- Purpose: holds the cross bar of a pair of guide hooks on an outdoor fuse cutout.
- Datum: an M8 bolt's axis and the top of the flat lug under it. The lug is 28 mm wide and ends 11.5 mm ahead of the bolt.
- Cross bar: 8 mm round steel, lying crosswise, its centre 83 mm ahead and 65 mm below. To be welded.
- Above: a moving contact strip slopes down from 7 mm above datum at 35 mm ahead to 26 mm below it at 88 mm ahead. It can sink 5 mm further.
- In front: the fuse holder can come back to 87 mm ahead of the bolt.
- Load: a tool pulls the hooks forward with 200 N, up to 38 mm off centre.
- Weather: open air, all year. Quantity: 20,000 a year.

The pull acts well below the lug, so the bracket is mainly a bent beam: 200 N × 67.5 mm = 13.5 Nm. A 24 × 5 mm strip takes this at 135 MPa. Across the 9 mm bolt hole it rises to 216 MPa, and a pull 38 mm off centre adds 17 MPa, so S355 is used for its margin.

One strip with two bends reaches the bar. It lies flat on the lug, slopes down beneath the moving contact, then drops straight to the bar. The vertical leg is centred over the bar and its lower edge stands on top of it, open to a weld on both sides. Its front face lies 85.5 mm ahead of the bolt, 1.5 mm clear of the holder at its furthest back.

A progressive die makes it at one thickness. The inside radii are 10 mm, and the hole is clear of the first bend. It is galvanised after welding.

CAD program (build123d, mm):

```python
"""Hook bracket.

The solid's origin is on the bolt's axis, at the middle of the strip's thickness: 2.5 mm above the top of the lug. x runs ahead, z up.
BOLT_X, TUBE_X and HOOK_X are measured from the insulator's axis, HOOK_Z and BRACKET_Z from its lower end.
"""

from build123d import *

BOLT_HOLE = 9
BOLT_X = 65
LENGTH = 350
LUG_Z = 5
TUBE_X = 171
BRACKET_T, BRACKET_W, BRACKET_R = 5, 24, 10
BRACKET_Z = LENGTH - LUG_Z + BRACKET_T / 2
FERRULE_D = 35
HOOK_D = 8
HOOK_Z = 280
OVERTRAVEL = 1.5
HOOK_X = TUBE_X - (FERRULE_D + HOOK_D) / 2 - OVERTRAVEL
BRACKET_X = HOOK_X - BOLT_X
BRACKET_PATH = [(-20, 0), (16, 0), (BRACKET_X, -46), (BRACKET_X, HOOK_Z + HOOK_D / 2 - BRACKET_Z)]


def strip(path, thickness, width, radius):
    """A strip bent along a middle line in XZ, with that inside radius."""
    with BuildPart(mode=Mode.PRIVATE) as body:
        with BuildLine(Plane.XZ) as middle:
            FilletPolyline(path, radius=radius + thickness / 2)
        with BuildSketch(Plane(middle.line @ 0, x_dir=(0, 1, 0), z_dir=middle.line % 0)):
            Rectangle(width, thickness)
        sweep(path=middle.line)
    return body.part


with BuildPart() as bracket:
    add(strip(BRACKET_PATH, BRACKET_T, BRACKET_W, BRACKET_R))
    Hole(BOLT_HOLE / 2)

result = bracket.part
```
